A thin-walled gear cup is screwed to a robot joint's output through its boss. The screw heads need something to bear on, and the pins beside them must not creep out. One piece should do both.

All positions are about the cup's axis, on the boss's inner face:

- The boss is 23 mm across.
- Six M3 screws lie on a 17 mm circle, every 60° from 0°; their heads are 5.5 mm across and 3 high.
- Three 2.5 mm pins lie on an 18 mm circle at 30°, 150° and 270°, their ends 0.1 mm below the face.
- An 11 mm tube passes through the middle.
- A nut turning with the motor stands 8.5 mm away.

The pins carry the joint's 28 Nm peak; your piece only clamps and covers. It runs in grease. Make it for 400 a year.

Everything here is a flat outline with round holes, so I cut it by laser from 1.5 mm stainless steel 304 sheet. No bending or machining follows.

The outside is 24 mm. That covers the boss and supports the screw heads fully, since they reach 22.5 mm.

The middle hole is 11.3 mm and the six screw holes are 3.3 mm. This leaves a web of 1.2 mm between them, the narrowest place. There are no holes at the pins, so solid sheet lies over each one. With the pin ends 0.1 mm below the face, the washer still bears on the boss.

Washer and heads together take 4.5 mm of the 8.5 mm to the nut.

The model, in CadQuery:

```python
"""Cup washer 53. It lies under the flexspline's screws, and shuts the pins in.

z = 0 is the wall behind the servo: the boss's inner face is at z = 67.1, and the washer lies on it from z = 65.6, with the screw heads toward -z.
"""

import cadquery as cq

boss = 23
tube = 11
washer = 1.5
cup_seat = 65.6
m, r, count = 3, 8.5, 6  # a circle of socket screws

result = (
    cq.Workplane("XY", origin=(0, 0, cup_seat))
    .circle(boss / 2 + 0.5)
    .circle(tube / 2 + 0.15)
    .polarArray(r, 0, 360, count)
    .circle(m / 2 + 0.15)
    .extrude(washer)
)
```
